- Needed: 800 a year, four in each robot.
- Job: keep a keyed gear on the end of its shaft, under an M5 button-head screw in the shaft's centre.
- Three gears have a 12 mm bore and one has 14 mm. The smallest hub is 18 mm across.
- Each shaft ends 0.5 mm inside its hub.
- The screw head is 9.5 mm across.
- Three places are spur gears without end thrust. The fourth is a hypoid ring, with up to 0.4 kN along the shaft.
- At least 9 mm is free beyond the hub.
- It runs in oil or grease.

One washer should serve all four places, so that none can be mixed up. At 18 mm across it matches the smallest hub, and still overlaps the 14 mm bore by 2 mm all round. Because the shafts end short, it always bears on the gear and never on the shaft.

A 5.5 mm hole clears the M5 screw and leaves a 2 mm ring of metal under its head. At 3 mm thick, the 0.4 kN thrust shears a cylinder of π x 9.5 x 3 = 90 mm², which is 4.5 MPa.

Tightening loads it far harder, and sets the thickness. At 3 N m the screw pulls with about 3 kN, and the edge of its head lies 2.25 mm inside the 14 mm bore. That bends the washer with 3000 x 2.25 / π = 2150 N mm, on a section of (18 - 5.5) x 3² / 6 = 18.75 mm³: 115 MPa, where 304 yields at about 210. At 1.5 mm thick it would bear 460 MPa and dish into the bore, and the gear could work loose. With the screw head, the 3 mm washer takes up 6 of the 9 mm beyond the hub, and a 12 mm screw still reaches 8.5 mm into the shaft.

It is a plain disc, so it is laser-cut from 304 sheet and needs no coating. Tumbling takes off the burr, which could otherwise lift the washer off its face or drop into the gears.

CAD program (FreeCAD, mm):

```python
"""End washer."""

import FreeCAD as App
import Part
from FreeCAD import Vector

CLEAR = {3: 3.4, 4: 4.5, 5: 5.5, 6: 6.6, 8: 9, 10: 11, 12: 13.5, 16: 18, 20: 22}  # ISO 273

END_WASHER = 3  # so that the screw doesn't dish it into the 14 mm bore

washer = Part.makeCylinder(18 / 2, END_WASHER)
washer = washer.cut(Part.makeCylinder(CLEAR[5] / 2, END_WASHER))

result = washer
Part.show(result)
```
